To lower a car, the user twists the jack's handle and this valve stem lets oil back to the tank. Distances are along its axis, back from the edge of a 2 mm steel orifice that it must close.

A 5 mm hole leads to the orifice from 5.9 mm. An M10 × 1.5 thread in the block runs from 5.9 to 16.9 mm, then a 12 mm reamed bore to the open face at 30.4 mm. A 5 mm hole to the tank opens into the side of the thread, from 5.9 to 12.6 mm. The driving fork doesn't move lengthwise. It has a 12.1 mm bore from 51.4 to 83.4 mm and a 4 mm pin across it at 60.4 mm.

The orifice holds 72 MPa. Lowering must be easy to control. The stem may open two turns and no more, must not leak oil outside, and should still close when the orifice has worn by 1.5 mm. 3,000 a year.

Fine control comes from a slim cone and a thread: a 60 degree point on a 4 mm tip, and M10 × 1.5, so half a turn lifts it 0.75 mm. Pressure on the 2 mm orifice pushes back with only 226 N, and thread friction holds the setting.

The tip passes the 5 mm hole with room for oil round it. Behind the thread an 11.94 mm stem fills the reamed bore, with a groove for a 1.5 mm O-ring. Two turns out, the ring is still 5 mm inside.

The stem slides in the fork, so the fork's pin drives it through a slot, 4.1 mm wide and 8.6 mm long. That is the pin, plus 3 mm for two turns, plus 1.5 mm for wear. The slot's end meets the pin and stops the unscrewing.

It is turned from 42CrMo4, hardened at the tip only, ground there and blackened.

The part in CadQuery (millimetres):

```python
"""Release needle. Its axis is Z, with the point up; the orifice's edge is at z = 97.4, and the brief's distances run down from there."""

from math import radians, tan
import cadquery as cq

DOWEL = 4
DRIVE_PIN_S = 37
STEM_TOP = 29
EDGE_S = 103.5
STEM_D, STEM_END, THREAD_S, NEEDLE_GROOVE, NEEDLE_D = 12, 78.5, (81, 87.5), 75, 4
NEEDLE_PITCH, NEEDLE_TURNS, OVERTRAVEL = 1.5, 2, 1.5  # it can follow a worn seat by the overtravel
NEEDLE_LIFT = NEEDLE_PITCH * NEEDLE_TURNS
VALVE_SEAT_L = 12
VALVE_SOCKET = (5, 4)
RELIEF = (3, 2)
PLAY = 0.06
POINT = tan(radians(31)) / 2  # length of a drill's point, in diameters
ORIFICE_Z = VALVE_SEAT_L - VALVE_SOCKET[1] - 1 - POINT * (VALVE_SOCKET[0] - RELIEF[1])  # from EDGE_S, where the orifice's steel insert rests in the block, back to the orifice's edge


def groove(d0, d1, z, width):
    """The ring to cut for a groove between two diameters, from z on."""
    return cq.Workplane("XY", origin=(0, 0, z)).circle(d1 / 2).circle(d0 / 2).extrude(width)


def cone_s(d):
    """Where the needle's 60 degree cone has the diameter d."""
    return EDGE_S - ORIFICE_Z + (RELIEF[1] - d) / 2 / tan(radians(30))


NEEDLE_GROOVES = [(STEM_D - 2.4, STEM_D, NEEDLE_GROOVE, 2), (7.8, 11, STEM_END, THREAD_S[0] - STEM_END)]
NEEDLE_SLOT = (DRIVE_PIN_S + (NEEDLE_LIFT - OVERTRAVEL) / 2, DOWEL + 0.1 + NEEDLE_LIFT + OVERTRAVEL, DOWEL + 0.1)  # its end stops the unscrewing

needle = (
    cq.Workplane("XZ")
    .moveTo(0, STEM_TOP)
    .lineTo((STEM_D - 1) / 2, STEM_TOP)
    .lineTo((STEM_D - PLAY) / 2, STEM_TOP + 0.5)
    .lineTo((STEM_D - PLAY) / 2, STEM_END)
    .lineTo(10 / 2, STEM_END)
    .lineTo(10 / 2, THREAD_S[1] - 0.6)
    .lineTo(8 / 2, THREAD_S[1])
    .lineTo(NEEDLE_D / 2 + 1, THREAD_S[1])
    .tangentArcPoint((-1, 1))
    .lineTo(NEEDLE_D / 2, cone_s(NEEDLE_D))
    .lineTo(1 / 2, cone_s(1))
    .lineTo(0, cone_s(1))
    .close()
    .revolve(360, (0, 0, 0), (0, 1, 0))
)
for g in NEEDLE_GROOVES:
    needle = needle.cut(groove(*g))

slot = (
    cq.Workplane("YZ")
    .center(0, NEEDLE_SLOT[0])
    .slot2D(*NEEDLE_SLOT[1:], angle=90)
    .extrude(STEM_D, both=True)
)

result = needle.cut(slot)
```
